This plate closes the right end of a scrubber's brush deck. Datum: the front brush's axis.

- Front brush, driven here: bearing housing with three M5 on a 51 mm circle; a 21.4 mm pulley hub passes through.
- Rear brush, 160 mm in diameter, 180 mm behind: it is pulled out through the plate. Its door takes three M6 on a 188 mm circle.
- Motor 90 mm behind, 150 mm up: 40 mm pilot, four M6 on a 70 mm circle. It slides 5 mm along the line to the datum to tension the belt, which pulls up to 465 N. Two M6 cover posts stand on that line.
- Hood roof: 90 mm up, 123 mm over the rear brush. From 46 mm ahead it slopes down to 31 mm up, 91 mm ahead.
- A litter box slides in from the left. Its front edge is 266 mm behind, and it must stop here.
- A skirt's hinge bracket and post are carried outside, welded on. The bracket lies flat, 90 to 100 mm up, and runs forward from 12 mm ahead; the 16 mm post stands 230 mm behind, 87 mm up.
- As bristles wear, the axis sinks to 60 mm above the floor.
- Detergent. 300 a year.

Everything on this deck end is located by one flat plate, so a single laser cut holds the centre distances. Stainless 304 stands the detergent. At 6 mm thick it gives the M6 door screws and cover posts a thread as deep as their diameter, without nuts inside the deck.

The rear brush leaves through an opening 164 mm wide, open at the bottom. The motor's pilot hole and its four screw holes are slots, 5 mm longer than wide, that point at the driven shaft. The belt's pull then runs along the slots, parallel to the plate.

The lower edge is 43 mm below the axes. With worn bristles it still clears the floor by 17 mm. At the back the plate runs 283 mm behind the datum, so the litter box meets a 17 mm wide strip and stops. The top follows the hood and rises round the motor.

The part in build123d (millimetres):

```python
"""Right end plate, seen from outside: x points forward, y up, and z = 0 is the inner face. The front brush's axis lies at x = 90, y = 135."""

import math
from build123d import *

LUG_T = 10
BRUSH_PITCH = 180
BRUSH_D = 160
DECK_DROP = 55
BRUSH_Z = DECK_DROP + BRUSH_D / 2
HOOD_TOP = 225
END_T = 6
THROAT_TOP, THROAT = 258, (10, 65, 172)  # the hood rises over the rear brush, which throws litter of up to 35 into the hopper
BELT_SPAN = 175.15
BELT_SLOT = 5  # the motor slides so far to tension its belt
HOUSING_CIRCLE = 51
MOTOR_CIRCLE = 70
IDLER_EARS, IDLER_CIRCLE = (55, 150, 345), 188
COVER_POSTS = (60, 105)


def sin(angle):
    return math.sin(math.radians(angle))


def cos(angle):
    return math.cos(math.radians(angle))


def tan(angle):
    return math.tan(math.radians(angle))


def outline(points, radius=0):
    """A flat face through (x, y) or (x, y, radius) corners."""
    corners, runs = [Vector(p[0], p[1]) for p in points], []
    for k, corner in enumerate(corners):
        r = points[k][2] if len(points[k]) > 2 else radius
        a, b = ((corners[n % len(corners)] - corner).normalized() for n in (k - 1, k + 1))
        half = a.get_angle(b) / 2
        runs.append([corner + a * (r / tan(half)), corner + (a + b).normalized() * (r / sin(half) - r), corner + b * (r / tan(half))] if r else [corner])
    edges = []
    for run, following in zip(runs, runs[1:] + runs[:1]):
        edges += [Edge.make_three_point_arc(*run)] if len(run) > 1 else []
        edges += [Edge.make_line(run[-1], following[0])] if (run[-1] - following[0]).length > 1e-6 else []
    face = Face(Wire(edges))
    return face if face.normal_at().Z > 0 else outline(points[::-1], radius)


def circles(d, points):
    """Holes in the sketch being drawn."""
    with Locations(*(tuple(p)[:2] for p in points)):
        Circle(d / 2, mode=Mode.SUBTRACT)


def ring_of(centre, d, angles):
    return [(centre[0] + d / 2 * cos(a), centre[1] + d / 2 * sin(a)) for a in angles]


MOTOR_Z = BRUSH_Z + math.sqrt(BELT_SPAN ** 2 - (BRUSH_PITCH / 2) ** 2)
DRIVEN, IDLER, MOTOR = (BRUSH_PITCH / 2, BRUSH_Z), (-BRUSH_PITCH / 2, BRUSH_Z), (0, MOTOR_Z)  # on an end plate
BELT_ANGLE = math.degrees(math.atan2(BRUSH_Z - MOTOR_Z, BRUSH_PITCH / 2))
MOTOR_HOLES = ring_of(MOTOR, MOTOR_CIRCLE, [BELT_ANGLE + 45 + 90 * k for k in range(4)])
HOUSING_ANGLES = (90, 210, 330)
COVER_HOLES = [p for reach in COVER_POSTS for p in ring_of(MOTOR, 2 * reach, [BELT_ANGLE])]
IDLER_HOLES = ring_of(IDLER, IDLER_CIRCLE, IDLER_EARS)
SHOULDER_Z = HOOD_TOP + LUG_T
side = -1

back = THROAT[2] if side > 0 else 193
ridge_line = [(back, THROAT_TOP), (86, THROAT_TOP), (38, MOTOR_Z + 52, 36), (-38, MOTOR_Z + 52, 36), (-98, SHOULDER_Z), (-146, SHOULDER_Z), (-193, 170)]
top = [(side * y, *rest) for y, *rest in ridge_line[::side]]
with BuildPart() as plate:
    with BuildSketch():
        add(outline([(-193, 138), (-100, 138), (-100, 92), (top[0][0], 92), *top], 8))
        with Locations((IDLER[0], BRUSH_Z - 40)):
            SlotCenterToCenter(80, BRUSH_D + 4, rotation=90, mode=Mode.SUBTRACT)  # the brush comes out here
        circles(29, [DRIVEN])
        for wide, points in ((40.3, [MOTOR]), (6.6, MOTOR_HOLES)):
            with Locations(*points):
                SlotCenterToCenter(BELT_SLOT, wide, rotation=BELT_ANGLE, mode=Mode.SUBTRACT)
        circles(5.5, ring_of(DRIVEN, HOUSING_CIRCLE, HOUSING_ANGLES))
        circles(6, [*IDLER_HOLES, *COVER_HOLES])
    extrude(amount=END_T)

result = plate.part
```
